- Right-hand upright of the middle stage in a forklift's three-stage mast.
- Datum: the rail's foot, its outboard back face, the middle of its depth.
- The inner stage's foot roller, 131.7 mm across and 26 wide, runs inside it from 120 to 2,245 up. It must be able to enter from the front, above that travel.
- This rail holds two roller stubs of 50 diameter: one outboard at 80 up, 15 behind mid-depth; one inboard at 2,940 up, at mid-depth, for a roller 101.7 across.
- Load, with the pallet off centre: 15 kN m of fore-and-aft bending, and 15 kN from a roller.
- Room: the inner stage's back lies 45 inboard; length at most 3,300.
- 150 a year.

The roller wants two parallel flanges, so the rail is a channel sawn to length: 160 mm deep with 14 mm walls. That leaves 132 mm inside, 0.3 mm more than the roller. The flanges are 42 mm, which clears the inner stage by 3 mm. At 3,000 mm long, the rail just covers the upper roller.

Its section modulus is 112,000 mm³, so 15 kN m gives 134 MPa. I use S355.

The stubs pass through 50 mm holes in the web and can be welded from behind. The lower stub's weld then lies inside the channel, where the inner stage's roller passes the web with 2 mm to spare, so it must be ground flush. For the roller's entry, six overlapping 50 mm holes at 22 mm pitch open the front flange from 2,720 to 2,880 up. A 50 mm centre-cutting plunge cutter does this on a mill, without a long milling cut; the first hole starts in solid metal. A twist drill would wander, since each centre lies in the hole before it and 6 mm from the flange's edge. The gate lies over 400 mm above the roller's travel. At its lower edge the upper roller's 15 kN acts over only 220 mm: 3.3 kN m, about 46 MPa in what is left of the section.

CAD program (CadQuery, mm):

```python
"""Right middle rail."""

import math
import cadquery as cq

RAIL_DEPTH, RAIL_FLANGE, RAIL_WALL = 160, 42, 14
STAGGER = 15
RAIL_L, RAIL_FEET = (2990, 3000, 2970), (110, 110, 150)
TOP_ROLLER_Z = (2900, 3050)
FOOT_ROLLER_Z = (None, 190, 230)
ROLLER_STUB_D = 50
GATE_Z = (2760, 2910)
GATE_D = 50
GATE_DEPTH = RAIL_WALL + 0.3
GATE_PITCH = 22


def gate_cuts(stage):
    """A row of overlapping holes through the flange, as (x, z); their cusps are level with the web."""
    x = -RAIL_WALL - math.sqrt(GATE_D ** 2 - GATE_PITCH ** 2) / 2 + 0.5
    return [(x, GATE_Z[stage] - RAIL_FEET[stage] + (k - 2.5) * GATE_PITCH) for k in range(6)]


stage = 1

channel = (
    cq.Workplane("XY")
    .polyline([
        (-RAIL_FLANGE, -RAIL_DEPTH / 2),
        (0, -RAIL_DEPTH / 2),
        (0, RAIL_DEPTH / 2),
        (-RAIL_FLANGE, RAIL_DEPTH / 2),
        (-RAIL_FLANGE, RAIL_DEPTH / 2 - RAIL_WALL),
        (-RAIL_WALL, RAIL_DEPTH / 2 - RAIL_WALL),
        (-RAIL_WALL, RAIL_WALL - RAIL_DEPTH / 2),
        (-RAIL_FLANGE, RAIL_WALL - RAIL_DEPTH / 2),
    ])
    .close()
    .extrude(RAIL_L[stage])
)

stub_seats = (
    cq.Workplane("YZ", origin=(-RAIL_WALL, 0, 0))
    .pushPoints([
        (0, TOP_ROLLER_Z[stage] - RAIL_FEET[stage]),
        (-STAGGER, FOOT_ROLLER_Z[stage] - RAIL_FEET[stage]),
    ])
    .circle(ROLLER_STUB_D / 2)
    .extrude(RAIL_WALL)
)
channel = channel.cut(stub_seats)

for x, z in gate_cuts(stage):
    gate = (
        cq.Workplane(cq.Plane(origin=(x, RAIL_DEPTH / 2, z), xDir=(-1, 0, 0), normal=(0, 0, 1)))
        .polyline([
            (0, -1),
            (GATE_D / 2, -1),
            (GATE_D / 2, GATE_DEPTH),
            (GATE_D / 2 - 5, GATE_DEPTH + 3),
            (0, GATE_DEPTH + 3),
        ])
        .close()
        .revolve(360, (0, 0, 0), (0, 1, 0))
    )
    channel = channel.cut(gate)

result = channel
```
